- Sits on a small motor's shaft and drives a gear wheel at 24:1.
- Distances from the motor's front face.
- Motor: boss 6 mm across, 1.6 long; shaft 2 mm, knurled, ends at 9.5.
- Wheel: acetal, 24 straight teeth, module 0.5, 20° pressure angle, 2.5 wide. Its axis crosses at right angles, 8.5 mm from the motor's axis and 9.0 from the face.
- Another gear's hub turns close by, so nothing may reach beyond 11.6.
- 9,000 rpm at 0.9 mN m; 2.4 mN m when stalled, which pushes about 3.6 N along the axis.
- Greased, in a closed case.
- 100,000 a year, each pressed on in one stroke, to the right depth without a gauge.

A ratio of 24:1 on 24 teeth means a single start, and the 8.5 mm centre distance leaves a pitch diameter of 5 mm. The wheel is acetal, so the worm is nylon: unlike plastics wear less on each other.

The lead angle is 5.7° and the wheel's teeth are straight, so they cross the groove slightly askew. I widen the groove by 0.15 mm to let them pass.

The worm is 9 mm long, from 2.2 to 11.2, clear of the motor's boss and the nearby hub. Its 1.94 mm bore is blind and 7.3 mm deep, so the shaft stops on its floor and sets the depth. At the groove's root 0.9 mm of wall is left over the bore.

The mould parts along the axis and only the bore needs a side core. The 20° flanks come free of it except within about 20° of the parting line, where the helix undercuts one flank of the groove by up to 0.05 mm. The toolmaker must ease the mould's ridges there by as much; of the 0.11 mm of backlash at least 0.06 is then left.

The model, in CadQuery:

```python
"""Worm."""

from math import pi, radians, tan
import cadquery as cq

PRESS = 0.06
SHAFT_D = 2
PRESS_BORE = SHAFT_D - PRESS
MODULE = 0.5
PRESSURE_ANGLE = 20
WORM_PITCH_D = 5
WORM_L = 9
WORM_START = 2.2
WORM_PLAY = 0.15  # widens the worm's groove, which crosses the straight teeth of its wheel at 5.7 degrees; 0.11 of backlash is left
MOTOR_SHAFT_L = 9.5


def lean(height, angle):
    """How far a drafted wall moves over that height."""
    return height * tan(radians(angle))


def spun(points):
    """A profile of (r, z) corners, revolved about z."""
    return cq.Workplane("XZ").polyline(points).close().revolve(360, (0, 0, 0), (0, 1, 0))


def make_worm():
    """Single start, right hand. z = 0 is the end toward the motor, 2.2 from the motor's face; the groove's middle passes +x there."""
    lead, pitch_r = pi * MODULE, WORM_PITCH_D / 2
    root_r, tip_r = pitch_r - 1.2 * MODULE, pitch_r + MODULE
    half = [(r, lead / 4 + WORM_PLAY / 2 + lean(r - pitch_r, PRESSURE_ANGLE)) for r in (root_r, tip_r + 0.05)]
    turn = (
        cq.Workplane("XZ")
        .polyline([*half, *[(r, -z) for r, z in half[::-1]]])
        .close()
        .sweep(cq.Wire.makeHelix(lead, lead, pitch_r), isFrenet=True, transition="transformed", clean=False)
    )
    worm = spun(
        [(0, 0), (tip_r - 0.3, 0), (tip_r, 0.3), (tip_r, WORM_L - 0.3), (tip_r - 0.3, WORM_L), (0, WORM_L)]
    ).rotate((0, 0, 0), (0, 0, 1), 45)
    for k in range(-1, round(WORM_L / lead) + 1):
        worm = worm.cut(turn.translate((0, 0, k * lead)), clean=False)
    # The motor's shaft stops on the bore's floor
    r, depth = PRESS_BORE / 2, MOTOR_SHAFT_L - WORM_START
    return worm.cut(spun([(0, 0), (r + 0.25, 0), (r, 0.25), (r, depth), (0, depth)]))


result = make_worm()
```
